This is the pink bell skirt of a greeter robot, 40 a year. Heights are from the floor, angles from the front.

Below it is a round base, 514 mm across. A sensor looks out under the hem, so nothing may hang below 289 mm. Four pegs, 11.5 mm across, rise to 297 mm on a 225 mm radius at ±70° and ±150°. Below 287 mm they are 16 mm across. A spill wall of 197 mm radius, centred 10 mm behind the axis, rises to 300 mm.

The waist sits on top at 837 mm, on a 176 mm circle. A steel flange, 150 mm across with its top at 833 mm, has four M4 threads on a 66 mm radius at 45° to the front. The skirt is lowered over the column, whose top disc is 108 mm across.

Staff must reach the electronics from behind, and lift out the sensor on its carrier: a unit of 123 x 88 x 47 mm, which rises through the skirt's bottom with its front edge 189 mm before the axis. Guests may push with 60 N. No injection mould, no laminating.

A bell 546 mm tall and 512 mm across the hem suits rotation moulding: one simple mould, and a taper that lets the part out. I use PA6 with a 4 mm wall, about 3 kg, painted pink. It is moulded as a closed body with 6 mm rounded rims, and the openings are routed afterwards.

The top wall rests on the steel flange, which carries the weight, and four M4 screws hold it down. Its 112 mm hole passes the column's 108 mm disc. At the bottom I leave an inward ring round a 400 mm opening, which clears the spill wall by 3 mm and the rising sensor unit by 1 mm, and keeps the hem round. Four slots in that ring, 12 mm wide and 15 mm long, point at the axis and go over the pegs, to centre the hem without the pegs carrying it. They leave 0.25 mm of play on each side of a peg, and 1.75 mm each way along the radius. Round 12 mm holes would bind on the pegs: PA6 grows by about 0.3% from dry air to damp, which is 0.7 mm at a 225 mm radius. In the same damp the 542 mm below the flange's top grow by 1.6 mm, so the mould ends at 291 mm and the hem comes down to 289.4 mm at most. Moulded at 289 mm, it would sink to 287.4 mm, into the sensor's view. At either height its ring sits round the pegs' tips.

The rear opening is 190 x 160 mm, wide enough for the unit and a hand. Four 5 mm holes round it take threaded inserts for a door.

The part in FreeCAD (millimetres):

```python
"""Skirt."""

import math
import FreeCAD as App
import Part
from FreeCAD import Vector

Y, Z = Vector(0, 1, 0), Vector(0, 0, 1)
SIDES = (1, -1)  # left, right


def grid(x, y, at=(0, 0)):
    """The four corners (+-x, +-y) about a point."""
    return [(at[0] + i * x, at[1] + j * y) for j in SIDES for i in SIDES]


def circle_of(r, count, start=0.0):
    return [(r * math.cos(a), r * math.sin(a)) for k in range(count) for a in [math.radians(start + 360 * k / count)]]


def bearing_of(r, angle):
    """The point at radius r, so many degrees from the front toward the left."""
    return (r * math.sin(math.radians(angle)), -r * math.cos(math.radians(angle)))


CLEAR = {2.2: 2.5, 2.5: 2.9, 2.9: 3.3, 3: 3.4, 4: 4.5, 5: 5.5, 6: 6.6, 8: 9.0}
ROTO_WALL = 4.0
ROTO_EDGE = 6.0
BASE_R = 257
WELL_R, WELL_Y = 200, 10  # the opening through base top and skirt bottom
SLOT_TOP = 289
SKIRT_HEM = SLOT_TOP + 2  # damp air brings it down by 1.6
PEG_PLACES = [bearing_of(225, a) for a in (70, 150, -150, -70)]
PEG_TIP_D = 11.5
PEG_SLOT = (15, PEG_TIP_D + 0.5)  # along the radius, where damp moves the ring by 0.7, and across
HATCH_CORNER = 12
SKIRT_TOP = 837
SKIRT = [(256, SLOT_TOP), (250, 350), (237, 418), (216, 494), (192, 562), (164, 631), (140, 687), (114, 749), (96, 801), (88, SKIRT_TOP)]
SKIRT_NECK_R = 56
DOOR_Z = 440
DOOR_OPENING = (190, 160)
DOOR_SCREWS = [(180 + a, DOOR_Z + z) for a, z in grid(18, 92)]  # angle, height
WAIST_SCREWS = circle_of(66, 4, 45)


def spline(points):
    """A smooth curve in the XZ plane through points (r, 0, z)."""
    curve = Part.BSplineCurve()
    curve.interpolate(points)
    return curve


def outward(tangent):
    """Square to a tangent of the wall's curve, away from the axis."""
    return Vector(tangent.z, 0, -tangent.x)


def beside(points, by, count=24):
    """A curve (r, z) moved outward, square to itself, and carried on at both ends."""
    curve = spline([Vector(r, 0, z) for r, z in points])
    edge = curve.toShape()
    moved, tangents = [], []
    for k in range(count + 1):
        u = curve.parameterAtDistance(edge.Length * (k / count), curve.FirstParameter)
        tangent = edge.tangentAt(u)
        tangent.normalize()
        moved.append(curve.value(u) + outward(tangent) * by)
        tangents.append(tangent)
    return [moved[0] - tangents[0] * 8, *moved, moved[-1] + tangents[-1] * 8]


def bell(points):
    """The solid of revolution inside a curve (r, 0, z)."""
    foot, top = points[0], points[-1]
    rest = Part.makePolygon([top, Vector(0, 0, top.z), Vector(0, 0, foot.z), foot])
    outline = Part.Wire([spline(points).toShape()] + rest.Edges)
    return Part.Face(outline).revolve(Vector(0, 0, 0), Z, 360)


def slot(length, width, height):
    """An upright slot cutter about the origin, long along x."""
    r, c = width / 2, (length - width) / 2
    outline = Part.Wire([
        Part.LineSegment(Vector(-c, -r, 0), Vector(c, -r, 0)).toShape(),
        Part.Arc(Vector(c, -r, 0), Vector(c + r, 0, 0), Vector(c, r, 0)).toShape(),
        Part.LineSegment(Vector(c, r, 0), Vector(-c, r, 0)).toShape(),
        Part.Arc(Vector(-c, r, 0), Vector(-c - r, 0, 0), Vector(-c, -r, 0)).toShape(),
    ])
    return Part.Face(outline).extrude(Vector(0, 0, height))


def on_skirt(angle, z, grow=0.0):
    """A point on the skirt's wall, so many degrees from the front, and the wall's normal there."""
    wall = spline([Vector(r, 0, h) for r, h in SKIRT])
    low, high = wall.FirstParameter, wall.LastParameter
    for _ in range(60):
        u = (low + high) / 2
        if wall.value(u).z < z:
            low = u
        else:
            high = u
    out = outward(wall.toShape().tangentAt(u))
    normal = Vector(*bearing_of(out.x, angle), out.z)
    normal.normalize()
    return Vector(*bearing_of(wall.value(u).x, angle), z) + normal * grow, normal


def skirt_body(wall=0.0):
    """The skirt as it leaves the mould; with wall, the room inside."""
    height = SKIRT_TOP - SKIRT_HEM - 2 * wall
    body = bell(beside(SKIRT, -wall)).common(Part.makeBox(600, 600, height, Vector(-300, -300, SKIRT_HEM + wall)))
    rims = [e for f in body.Faces if isinstance(f.Surface, Part.Plane) for e in f.Edges]
    return body.makeFillet(ROTO_EDGE - wall, rims)


skirt = skirt_body().cut(skirt_body(ROTO_WALL))

depth = ROTO_WALL + 3
cutters = [Part.makeCylinder(WELL_R, depth, Vector(0, WELL_Y, SKIRT_HEM - 1))]
for x, y in PEG_PLACES:  # the pegs' slots point at the axis
    peg_slot = slot(*PEG_SLOT, depth)
    peg_slot.Placement = App.Placement(Vector(x, y, SKIRT_HEM - 1), App.Rotation(Z, math.degrees(math.atan2(y, x))))
    cutters.append(peg_slot)
cutters.append(Part.makeCylinder(SKIRT_NECK_R, depth, Vector(0, 0, SKIRT_TOP + 1), -Z))
for x, y in WAIST_SCREWS:
    cutters.append(Part.makeCylinder(CLEAR[4] / 2, depth, Vector(x, y, SKIRT_TOP + 1), -Z))

width, height = DOOR_OPENING
door = Part.makeBox(width, 100, height, Vector(-width / 2, BASE_R - 100, DOOR_Z - height / 2))
corners = [e for e in door.Edges if e.BoundBox.YLength > 99]
cutters.append(door.makeFillet(HATCH_CORNER, corners))
for place in DOOR_SCREWS:
    at, normal = on_skirt(*place, 1)
    cutters.append(Part.makeCylinder(5 / 2, depth, at, -normal))

for cutter in cutters:
    skirt = skirt.cut(cutter)

result = skirt
Part.show(result)
```
